At each end of a servo motor's magnet rotor a ring closes the stack, carries a thin tube of 46.6 mm inside diameter that covers the magnets, and offers metal that can be taken away to balance the rotor. It sits on a steel shaft seat of 24.03 mm, and at the front it fills the 3 mm between a shaft collar and the iron core. The rotor turns at 6000 rpm and reaches about 117 °C, at which the ring must still be tight, and it must not lead the magnets' field across their ends. The year's need is 120,000.

A steel ring would short the magnets at their ends, so I use aluminium, which is also easy to drill for balancing. A flat ring 3 mm thick is blanked and pierced from 5052 sheet in one stroke, and only its bore is reamed.

Aluminium grows away from the steel shaft when hot: over 97 K it loses about 0.026 mm on 24 mm (11e-6 x 97 x 24). The bore is therefore 23.96 mm, a shrink fit of 0.07 mm, of which some 0.04 mm is left on a hot rotor. Heated to 200 °C the ring opens by about 0.10 mm (23e-6 x 180 x 24) and drops onto its seat.

The outside is 46.4 mm. That leaves 0.1 mm all round for the glue that holds the tube. The face is left plain, so the balancing holes can go wherever the rotor asks for them.

The part in FreeCAD (millimetres):

```python
"""Balance ring."""

import FreeCAD as App
import Part
from FreeCAD import Vector

CORE_SEAT_D = 24
CORE_FIT = 0.03
SLEEVE_D, SLEEVE_T, SLEEVE_PLAY = 47, 0.2, 0.2
BALANCE_T, BALANCE_FIT = 3, 0.07  # the aluminium rings are shrunk on, and stay tight on a hot rotor
BALANCE_BORE = CORE_SEAT_D + CORE_FIT - BALANCE_FIT
BALANCE_D = SLEEVE_D - 2 * SLEEVE_T - SLEEVE_PLAY


def ring(outside, bore, start, end):
    base = Vector(0, 0, start)
    height = end - start
    return Part.makeCylinder(outside / 2, height, base).cut(Part.makeCylinder(bore / 2, height, base))


balance_ring = ring(BALANCE_D, BALANCE_BORE, 0, BALANCE_T)

result = balance_ring
Part.show(result)
```
